A small motor drives a belt and must be shifted to tension it. This part holds the motor in its housing. Datum: motor axis, with x toward the driven shaft.

- Motor: 78 g, pilot 15 mm diameter and 1.5 high, four M2 threads on a 16 mm square.
- Housing seat: flat, 27.6 mm high about the axis, with its end wall at x 28.6 and 3.5 mm corner radii there. The flat ends at x 17.1; from there to the far wall, at x -13.9, the housing is open for the motor. Two M3 threads at x 22.6, 10 mm above and below the axis.
- Screw bosses, their corners rounded to 2.5 mm, fill the seat's far corners, beyond x -10.3 and more than 10.4 mm from the centre line.
- Adjustment: 1 mm either way along x, without tilting. The belt is set with a 12 N pull from a hooked force gauge.
- Motor torque up to 0.036 N m. Dry, indoors.
- One per unit, 1,500 units a year.

Everything this part needs is an outline with holes, so I laser-cut it from 1.5 mm DC01 and zinc-plate it. At that thickness the motor's pilot ends flush with the far face.

The plate is 27.3 mm high in a 27.6 mm seat. The seat's two long sides therefore guide it and keep the motor from tilting while it slides. It runs from x -11 to 27.5, which leaves 1.1 mm to the end wall. The two far corners are cut off at 45 degrees to clear the bosses.

The M3 screws pass through slots 3.5 mm wide with 2 mm of run, which gives the 1 mm either way. A 3 mm eye on the centre line, at x 14.5, takes the gauge's hook, so the pull is straight.

The model, in FreeCAD:

```python
"""Motor plate. Guided by its seat, it is pulled by its eye toward -x, away from the driven shaft, to tension the belt; the motor's axis is its origin."""

import FreeCAD as App
import Part
from FreeCAD import Vector
from math import pi, sqrt

WIDE = {2: 2.5, 2.5: 2.9, 3: 3.5, 5: 5.3, 15: 15.5}  # holes that are cut by laser or drilled in a jig
WORM_Y, AXIS_Z = 14.8, 16
BELT_PITCH = 2
BELT_LENGTH = 140
BELT_CORD = 0.25
MOTOR_TEETH, WORM_TEETH = 16, 24
MOTOR_PULLEY_D, WORM_PULLEY_D = (teeth * BELT_PITCH / pi - 2 * BELT_CORD for teeth in (MOTOR_TEETH, WORM_TEETH))
BELT_RUN = (BELT_LENGTH - BELT_PITCH * (MOTOR_TEETH + WORM_TEETH) / 2) / 2
CENTRES = (BELT_RUN + sqrt(BELT_RUN**2 - (WORM_PULLEY_D - MOTOR_PULLEY_D) ** 2 / 2)) / 2
MOTOR_Y = WORM_Y - CENTRES
MOTOR_HOLES = 16
MOTOR_PILOT_D = 15
MOTOR_CORNERS = [(a * MOTOR_HOLES / 2, b * MOTOR_HOLES / 2) for a, b in ((1, 1), (-1, 1), (-1, -1), (1, -1))]
MOTOR_PLATE_T, MOTOR_PLATE_H, MOTOR_PLATE_FRONT, MOTOR_PLATE_REAR = 1.5, 27.3, -11, 27.5
MOTOR_PLATE_CUT, MOTOR_PLATE_R, EYE_X, EYE_D = 4.5, 4, 14.5, 3
TENSION_SCREWS = [(-12.5, AXIS_Z - 10), (-12.5, AXIS_Z + 10)]
TENSION_RUN = 2


def rounded(corners, thickness):
    """A plate from corners (x, y) or (x, y, radius)."""
    points = [Vector(corner[0], corner[1], 0) for corner in corners]
    solid = Part.Face(Part.makePolygon(points + points[:1])).extrude(Vector(0, 0, thickness))
    for x, y, radius in [corner for corner in corners if len(corner) == 3]:
        middle = Vector(x, y, thickness / 2)
        solid = solid.makeFillet(radius, [e for e in solid.Edges if e.CenterOfMass.distanceToPoint(middle) < 0.001])
    return solid


def hole(x, y, diameter):
    """A cutter for a round hole through the plate."""
    return Part.makeCylinder(diameter / 2, MOTOR_PLATE_T + 2, Vector(x, y, -1))


def slot(x, y, run, width):
    """A cutter for a slot along x through the plate; run is between the centres of its ends."""
    a, r, z = run / 2, width / 2, -1
    wire = Part.Wire([
        Part.LineSegment(Vector(x - a, y - r, z), Vector(x + a, y - r, z)).toShape(),
        Part.Arc(Vector(x + a, y - r, z), Vector(x + a + r, y, z), Vector(x + a, y + r, z)).toShape(),
        Part.LineSegment(Vector(x + a, y + r, z), Vector(x - a, y + r, z)).toShape(),
        Part.Arc(Vector(x - a, y + r, z), Vector(x - a - r, y, z), Vector(x - a, y - r, z)).toShape(),
    ])
    return Part.Face(wire).extrude(Vector(0, 0, MOTOR_PLATE_T + 2))


half = MOTOR_PLATE_H / 2
lower = [(MOTOR_PLATE_FRONT, MOTOR_PLATE_CUT - half, 1), (MOTOR_PLATE_FRONT + MOTOR_PLATE_CUT, -half, 1), (MOTOR_PLATE_REAR, -half, MOTOR_PLATE_R)]
plate = rounded(lower + [(x, -y, r) for x, y, r in reversed(lower)], MOTOR_PLATE_T)
cutters = [slot(y - MOTOR_Y, z - AXIS_Z, TENSION_RUN, WIDE[3]) for y, z in TENSION_SCREWS]
cutters.append(hole(0, 0, WIDE[MOTOR_PILOT_D]))
cutters += [hole(x, y, WIDE[2]) for x, y in MOTOR_CORNERS]
cutters.append(hole(EYE_X, 0, EYE_D))

result = plate.cut(cutters)
Part.show(result)
```
